Each road wheel of a tracked robot is a pair of discs, one on either end of a short axle, with the track's guide horns running between them. Design the disc. All distances are from the wheel's middle plane.

The axle is 20 mm in diameter and ends at 45 mm, with an M8 thread in its end. A bearing's inner ring, 27 mm across, ends at 25 mm; the disc must bear on that ring and not on the fixed hub round it. The horns reach out to 25.5 mm. A rubber band 5 mm thick and 37 mm wide is bonded round the disc, for a running diameter of 124 mm. A cover 66 mm across and 4 mm thick closes the outside with four M4 screws on a 53 mm circle. The track's edge is at 75 mm.

On a kerb one disc may carry 3.7 kN. Expect grit, water and heat. Quantity: 3,200 a year.

With sixteen on each robot, weight counts, so the disc is turned from 6061-T6 and anodised. The rim is 114 mm across, which with the rubber makes 124, and runs from 27 to 67 mm. That keeps it 1.5 mm off the horns.

The 19.96 mm bore is pressed on the axle over about 19 mm. Under 3.7 kN the mean pressure is 3,700/(20 × 19) = 10 MPa. A 26 mm spigot stands 2 mm proud of the back and touches only the bearing's inner ring. The floor for the M8 screw starts at 46 mm, 1 mm beyond the axle's end, so the screw always pulls the spigot home first. Its head sits in an 18 mm pocket under the cover.

On the mill, a ring 9 mm deep is cut between the cover's seat and a 7 mm rim. This saves about 110 g a disc. The cover's four M4 threads are tapped there too.

CAD program (OpenSCAD, mm):

```openscad
// Wheel disc.

$fn = 96;

WHEEL_R = 62;
TYRE_T = 5;
WHEEL_IN = 27;
WHEEL_OUT = 67;
CAP_AT = 68;
WHEEL_CAP_D = 66;
WHEEL_CAP_PCD = 53;
DISH_RIM = 7;
DISH_DEPTH = 9;
PITCH = [[3, 0.5], [4, 0.7], [5, 0.8], [6, 1], [8, 1.25], [10, 1.5], [12, 1.75], [16, 2]];  // metric coarse threads
eps = 0.01;

rim = WHEEL_R - TYRE_T;

// Plain hole down from the origin.
module hole(diameter, depth) {
    translate([0, 0, -depth])
        cylinder(d = diameter, h = depth + eps);
}

// Thread down from the origin, with the tap drill three pitches deeper.
module blind_tap(size, depth) {
    pitch = lookup(size, PITCH);
    hole(size, depth);
    hole(round((size - pitch + 0.01) * 10) / 10, depth + 3 * pitch);
}

// The hollow between a wheel's hub and rim, in half section.
module dish(z, radius) {
    translate([WHEEL_CAP_D / 2, z - DISH_DEPTH])
        square([radius - TYRE_T - DISH_RIM - WHEEL_CAP_D / 2, DISH_DEPTH + eps]);
}

module half_section() {
    difference() {
        polygon([
            [9.98, 25.5], [10.48, 25],
            [13, 25], [13, WHEEL_IN],
            [rim - 1, WHEEL_IN], [rim, WHEEL_IN + 1],
            [rim, WHEEL_OUT - 1], [rim - 1, WHEEL_OUT],
            [WHEEL_CAP_D / 2, WHEEL_OUT], [WHEEL_CAP_D / 2, CAP_AT],
            [9, CAP_AT], [9, 58],
            [4.5, 58], [4.5, 46], [9.98, 46]
        ]);
        dish(WHEEL_OUT, WHEEL_R);
    }
}

difference() {
    rotate_extrude($fn = 240)
        half_section();
    for (k = [0:3])
        rotate([0, 0, 90 * k])
            translate([WHEEL_CAP_PCD / 2, 0, CAP_AT])
                blind_tap(4, 10);
}
```
